Buyers see that their robot sweeper is charging by a small red light in its top, which this piece brings up from a lamp on the circuit board. It is bonded to a flat face under the shell, the datum, behind a window 3.4 × 3.8 mm at its inner end; the shell's outer face lies 2.9 mm above that face and the board 17.8 mm below it. On one short side the neck of a push button moves up and down, its end 2.1 mm from the window's centre, and must not be touched; 100,000 a year.

Light has to cross nearly 18 mm between board and bonding face, so lens and light pipe are one piece. Smoked polycarbonate, injection moulded, hides the works when the lamp is off and lets red light through.

The nose is 3.2 × 3.4 mm, about 0.1 mm clear of the window's long sides, and stands 3.2 mm high, just proud of the shell. Under it a collar of 7 × 4.1 mm, 1.2 mm thick, gives 1.8 mm of bonding land on either side. The collar is shifted 0.35 mm away from the button, so that it ends level with the nose there and leaves the neck free.

The round pipe, 2.6 mm at its tip, reaches 7.4 mm below the bonding face. That leaves 10.4 mm to the board for the lamp. Parting and gate lie at the collar, out of sight.

CAD program (FreeCAD, mm):

```python
"""Lamp lens, nose up. The bonding face lies at z = 53.4 (SEAT_Z), and the button is toward -y."""

import math
import FreeCAD as App
import Part
from FreeCAD import Vector

THIN = 1.2
DRAFT = 0.6
SEAT_Z = 53.4
LAMP_W, LAMP_L, LAMP_Z, PIPE_Z = 3.2, 3.4, 56.6, 46.0


def lean(height, draft=DRAFT):
    return abs(height) * math.tan(math.radians(draft))


def post(root, tip, d, draft=DRAFT):
    """Round boss along z, d across at the tip and growing toward the root."""
    return Part.makeCone(d / 2 + lean(tip - root, draft), d / 2, abs(tip - root),
                         Vector(0, 0, root), Vector(0, 0, tip - root))


def drafted(dx, dy, root, tip, draft=DRAFT):
    """Rectangular block along z, narrowing from the root to the tip."""
    x, y, inset = dx / 2, dy / 2, lean(tip - root, draft)
    # A wedge narrows along y, so it is turned up to z
    wedge = Part.makeWedge(-x, root, -y, -y + inset, -x + inset,
                           x, tip, y, y - inset, x - inset)
    return wedge.rotated(Vector(0, 0, 0), Vector(1, 0, 0), 90)


lens = drafted(LAMP_W, LAMP_L, SEAT_Z, LAMP_Z)
# Collar and light pipe
collar = Part.makeBox(7, LAMP_L + 0.7, THIN, Vector(-3.5, -LAMP_L / 2, SEAT_Z - THIN))
pipe = post(SEAT_Z - THIN, PIPE_Z, 2.6)

result = lens.fuse(collar).fuse(pipe).removeSplitter()
Part.show(result)
```
